When our motor's brake closes, springs squeeze a lined disc against a fixed plate: this one. It takes 840 N from a lining 90 to 118 mm across, and up to 15 N m of friction.

Four posts carry it, at radius 65 mm from the shaft axis, at 67.5° from horizontal and every 90°. They are topped by shims 10 mm across, and an M5 screw goes through into each. A toothed hub 76 mm across turns in the middle. The housing leaves 148 mm across, and there are 15 mm behind the shims for this part and the screw heads.

The brake opens by only 0.3 mm, so bending must stay far below that. Lining dust, no coolant. 4,000 a year.

Friction needs a flat steel face and the shape is a plain ring, so it is laser-cut from S235 plate, deburred and ground on both faces.

The outside is 144 mm, which leaves 4.2 mm of steel beyond the 5.5 mm screw holes. The bore is 82 mm: 3 mm clear of the hub's teeth all round, and 4 mm inside the lining's inner edge.

Thickness is 5.8 mm. Between two posts the ring is a beam about 89 mm long and 31 wide with 210 N on it. Held at its ends, it bends 210 × 89³ / (384 × 210,000 × 504) = 0.004 mm. The lining presses inside the posts' circle and adds some twist, but the 0.3 mm opening leaves ample room for that.

The model, in CadQuery:

```python
"""Counter plate."""

import cadquery as cq

M5_CLEAR = 5.5
BRAKE_D = 144
BRAKE_R = 65
SPACER_ANGLE = 67.5
PLATE_T = 5.8
PLATE_BORE = 82


def ring(bore, outside, width):
    return cq.Workplane("XY").circle(outside / 2).circle(bore / 2).extrude(width)


result = (
    ring(PLATE_BORE, BRAKE_D, PLATE_T)
    .faces(">Z")
    .workplane()
    .polarArray(BRAKE_R, SPACER_ANGLE, 360, 4)
    .hole(M5_CLEAR)
)
```
